This plate sets the angles of an indexing head: 2, 3, 4, 6, 8, 12 or 24 stops, each within 12 seconds of arc. It turns with the spindle, and a sprung plunger drops into it with 81 N.

Take distances back from the spindle's shoulder, where the plate seats on a 69.994 mm pilot 5 mm long, with six M8 threads on an 88 mm circle. The plunger's axis is radial, at 8 mm. It ends in a wedge of 12° included, 10 mm wide at 88 mm radius, with its tip at 82 mm when seated.

A 2 mm mask, changed to suit the division, covers unwanted stops. It has a 112.3 mm bore and a 4 mm pin at 70 mm radius, in line with an open stop. Behind it a thrust plate seats at 16.2 mm, with a 69.96 mm spigot and three M5 screws on the 88 mm circle; it can pull backwards with 1.5 kN.

The housing leaves 181 mm in diameter, and clamp shoes start 1 mm ahead of the shoulder. Oil and some coolant get in. 600 a year.

24 is the smallest number that all seven divisions divide, so one plate with 24 notches serves every mask.

The notches have the wedge's own 12 degrees, and it seats on both flanks with no clearance. They are 10 mm wide at the 176 mm rim. Their round roots lie nearly 5 mm below the wedge's tip, so it can't bottom, and they leave no sharp corner to crack in the quench.

Twelve seconds at 85 mm radius is only 0.005 mm. The plate is therefore turned and milled from 20MnCr5, case-hardened against the plunger's knocks, and then ground in the bore, faces and flanks. Working from the bore ties every notch to the spindle.

At the back a 112 mm hub stands 2.2 mm high. It centres the mask and takes the thrust plate, leaving the mask 0.2 mm free. The M8 heads are sunk below the hub, and the M5 threads lie between them. A 4.2 mm hole takes the mask's pin loosely, since the pin only has to time it.

The model, in build123d:

```python
"""Master plate. Z points forward from the face that the mask lies against; the spindle's shoulder is at z = 14."""

from math import radians, tan
from build123d import *

SCREWS = {4: (0.7, 4.5, 7, 3), 5: (0.8, 5.5, 8.5, 4), 6: (1, 6.6, 10, 5), 8: (1.25, 9, 13, 6), 10: (1.5, 11, 16, 8)}
EDGE = 0.5
PILOT_R = 35
MASTER_R = 88
MASTER_T = 14
MASTER_BOLT_R = 44
MASTER_SEAT = 8.5
NOTCHES, NOTCH_W, NOTCH_FLANK, WEDGE = 24, 10, 7, 6
MASK_T = 2
MASK_PIN_R = 70
MASTER_HUB_R, MASTER_HUB_L = 56, MASK_T + 0.2  # the hub centres the mask and seats the thrust plate
DOWN = (Align.CENTER, Align.CENTER, Align.MAX)


def rod(r, z0, z1, edge=EDGE):
    return [(r - edge, z0), (r, z0 + edge), (r, z1 - edge), (r - edge, z1)]


def bore(r, z0, z1):
    return [(r + EDGE, z0), (r, z0 + EDGE), (r, z1 - EDGE), (r + EDGE, z1)]


def turned(outside, inside=None, mode=Mode.ADD):
    inside = inside or [(0, outside[0][1]), (0, outside[-1][1])]
    with BuildSketch(Plane.XZ) as section:
        Polygon(*outside, *inside[::-1], align=None)
    revolve(section.sketch, Axis.Z, mode=mode)


def hole(d, depth):
    Cylinder(d / 2, depth, align=DOWN, mode=Mode.SUBTRACT)


def screw_seat(d, sunk, through):
    hole(SCREWS[d][2] + 1, sunk)
    hole(SCREWS[d][1], through)


def flank(x):
    """Half the width of notch and wedge, x from the spindle's axis."""
    return NOTCH_W / 2 - (MASTER_R - x) * tan(radians(WEDGE))


MASTER = [*rod(MASTER_HUB_R, -MASTER_HUB_L, 0)[:2], (MASTER_HUB_R, 0), *rod(MASTER_R, 0, MASTER_T)]

# The notches are ground from the bore, each within 12 seconds of arc of its place.
inner, outer, through = MASTER_R - NOTCH_FLANK, MASTER_R + 1, MASTER_HUB_L + MASTER_T
with BuildPart() as plate:
    turned(MASTER, bore(PILOT_R, -MASTER_HUB_L, MASTER_T))
    with BuildSketch(mode=Mode.PRIVATE) as notch:
        with BuildLine():
            sides = Polyline((inner, -flank(inner)), (outer, -flank(outer)), (outer, flank(outer)), (inner, flank(inner)))
            TangentArc(sides @ 1, sides @ 0, tangent=sides % 1)
        make_face()
    with BuildSketch(), PolarLocations(0, NOTCHES):
        add(notch.sketch)
    extrude(amount=MASTER_T, mode=Mode.SUBTRACT)
    with Locations(Pos(Z=-MASTER_HUB_L) * Rot(X=180)):
        with PolarLocations(MASTER_BOLT_R, 6):
            screw_seat(8, MASTER_HUB_L + MASTER_SEAT, through)
        with PolarLocations(MASTER_BOLT_R, 3, 90):
            hole(5, through)
        with Locations((MASK_PIN_R, 0)):
            hole(4.2, through)

result = plate.part
```
